Three rivets hold a polyethylene heel cup to the steel back of a skate. Their heads would sink into the plastic, and we want something under them that prevents it.

The cup's outside is a cylinder of 41.5 mm radius here. Taking the middle rivet as zero, the others sit at 46 degrees to each side on the same level. The rivets are 5 mm, with heads 9 mm across. A raised bead on the cup bounds the place, 8 mm below the rivets' line and 63 degrees round to each side.

When the foot kicks, the whole skate of 1.35 kg hangs from the shoe. At 5 g that is 66 N, and the cup may bring all of it to these rivets. The piece is in plain view at the back, can brush against the other leg, and gets wet now and then. One a skate, 200,000 a year.

A single band under all three heads spreads their pull better than three washers, and it is one piece to place instead of three.

I use 1 mm DC01 steel, 14 mm wide. That is 5 mm more than a rivet head and stays 1 mm clear of the bead below. It reaches 57 degrees to each side, which leaves 8 mm of metal beyond the centres of the end rivets and stops short of the bead.

The inner radius is 41.5 mm, so the band lies flat on the cup and the rivets need not pull it into shape. Its corners are rounded to 4 mm, since legs and hands touch it.

The three 5.2 mm holes are pierced and the outline blanked in the flat, in one stroke. The strip is then curved over a mandrel. It is soft steel, so it bends easily, and zinc keeps it bright.

The part in CadQuery (millimetres):

```python
"""Heel strip."""

import cadquery as cq

PLATE_HALF = 38
HEEL_RIVET_HOLE = 5.2
HEEL_RIVET_ANGLES = (-46, 0, 46)
COUNTER_WALL = 3.5
STRIP_T, STRIP_W, STRIP_R, STRIP_ANGLE = 1, 14, 4, 57

strip = (
    cq.Workplane("XZ")
    .center(-PLATE_HALF - COUNTER_WALL - STRIP_T / 2, 0)
    .rect(STRIP_T, STRIP_W)
    .revolve(
        2 * STRIP_ANGLE,
        (PLATE_HALF + COUNTER_WALL + STRIP_T / 2, 0, 0),
        (PLATE_HALF + COUNTER_WALL + STRIP_T / 2, 1, 0),
    )
    .rotate((0, 0, 0), (0, 0, 1), -STRIP_ANGLE)
    .edges("%LINE and #Z")
    .fillet(STRIP_R)
)

rivet_hole = cq.Workplane("YZ").circle(HEEL_RIVET_HOLE / 2).extrude(-2 * PLATE_HALF)
for a in HEEL_RIVET_ANGLES:
    strip = strip.cut(rivet_hole.rotate((0, 0, 0), (0, 0, 1), a))

result = strip
```
